Four of these contacts in every plug, 400,000 a year, each carry 32 A from a 6 mm socket sleeve to a stranded core of 2.5 to 6 mm². Measured from the socket side of the plastic wall that holds it, the contact reaches 43.4 mm forward; behind that face the wall has a bore of at least 6.9 mm, a lip of 6.2 mm bore from 2.45 to 3.8 mm, a 6.72 mm bore from 4.5 to 14.5 mm, and at 15 mm the floor of a 10.2 mm pocket that runs back to 34 mm. Two M4 screws, 22 and 29 mm behind the face and both on the same side, clamp the core at 1.1 N·m, and the contact must not move under 100 N of push from the socket.

Brass C260 conducts well and forms cold, so the contact is headed from 10 mm wire, then grooved, knurled, drilled and tapped. That wire size becomes the terminal barrel, whose shoulder rests on the pocket floor and takes the pull of unplugging.

The shank is 6.8 mm, a 0.08 mm press in its bore. A groove 0.3 mm deep leaves a barb at its nose, which snaps past the lip and takes the push. The cone ahead of the barb eases it through.

The core bore is 4.5 mm wide and 14.5 mm deep, so it passes both screws. It lies 0.9 mm off centre, away from them, which gives each 3.65 mm of thread where a centred bore would give 2.75 mm. A funnel gathers the strands, and the domed tip finds the sleeve.

The model, in FreeCAD:

```python
"""Phase pin. z counts rearward from the mouth of the plug; the socket side of the wall that holds the pin is at z = 45 (FLOOR_Z)."""

import FreeCAD as App
import Part
from FreeCAD import Vector
from math import asin, cos, pi, radians, sin, tan

FLOOR_Z = 45
PHASE_D = 6
PHASE_TIP_Z = 1.6
SHANK_STEP = 0.8
BARB_H = 0.3
BARB_CONE_L = 1.2
BARB_Z = 47.4
BARB_GROOVE_W = 2.2
BARREL_D, BARREL_Z, BARREL_END_Z = 10, 60, 78
CORE_D, CORE_X, CORE_DEPTH, FUNNEL = 4.5, -0.9, 14.5, 0.5
SCREW_D = 4
SCREW_ZS = (67, 74)


def outline(points):
    """A closed outline."""
    corners = [Vector(x, 0, z) for x, z in points]
    return Part.Face(Part.makePolygon(corners + corners[:1]))


def pin_section(d, tip_z):
    # Domed tip, contact, shank and terminal barrel; the shank's knurl stands about 0.15 proud and is drawn plain
    shank, barrel, rise = (d + SHANK_STEP) / 2, BARREL_D / 2, d / 5
    dome_r = ((d / 2) ** 2 + rise ** 2) / (2 * rise)
    rim_r = 1

    # The rim's rounding touches the dome at this angle from straight down
    angle = asin((d / 2 - rim_r) / (dome_r - rim_r))
    dome_z = tip_z + dome_r
    rim_z = dome_z - (dome_r - rim_r) * cos(angle)

    def on_dome(a):
        return Vector(dome_r * sin(a), 0, dome_z - dome_r * cos(a))

    rim_mid = (angle + pi / 2) / 2
    tip = Vector(0, 0, tip_z)
    rim_start = on_dome(angle)
    rim_end = Vector(d / 2, 0, rim_z)
    dome = Part.Arc(tip, on_dome(angle / 2), rim_start).toShape()
    rim = Part.Arc(
        rim_start,
        Vector(d / 2 - rim_r + rim_r * sin(rim_mid), 0, rim_z - rim_r * cos(rim_mid)),
        rim_end,
    ).toShape()
    sides = Part.makePolygon([
        rim_end,
        Vector(d / 2, 0, FLOOR_Z),
        Vector(shank, 0, FLOOR_Z + BARB_CONE_L),
        Vector(shank, 0, BARREL_Z),
        Vector(barrel, 0, BARREL_Z),
        Vector(barrel, 0, BARREL_END_Z - 0.3),
        Vector(barrel - 0.3, 0, BARREL_END_Z),
        Vector(0, 0, BARREL_END_Z),
        tip,
    ])
    return Part.Face(Part.Wire([dome, rim] + sides.Edges))


d = PHASE_D
tip_z = PHASE_TIP_Z

part = pin_section(d, tip_z).revolve(Vector(0, 0, 0), Vector(0, 0, 1), 360)

# A groove makes a barb of the shank's nose, which takes the push of plugging in; the barrel's shoulder takes the pull
groove = Part.makeCylinder(BARREL_D / 2, BARB_GROOVE_W, Vector(0, 0, BARB_Z))
groove = groove.cut(Part.makeCylinder((d + SHANK_STEP) / 2 - BARB_H, BARB_GROOVE_W, Vector(0, 0, BARB_Z)))
part = part.cut(groove)

# Core bore with a funnel, off centre so that the tapped holes have a diameter's length of thread
r, bottom = CORE_D / 2, BARREL_END_Z - CORE_DEPTH
bore = outline([(0, bottom - r / tan(radians(59))), (r, bottom), (r, BARREL_END_Z - FUNNEL), (r + FUNNEL, BARREL_END_Z), (0, BARREL_END_Z)])
bore = bore.revolve(Vector(0, 0, 0), Vector(0, 0, 1), 360)
part = part.cut(bore.translated(Vector(CORE_X, 0, 0)))

for z in SCREW_ZS:
    part = part.cut(Part.makeCylinder(SCREW_D / 2, BARREL_D, Vector(CORE_X, 0, z), Vector(1, 0, 0)))

result = part
Part.show(result)
```
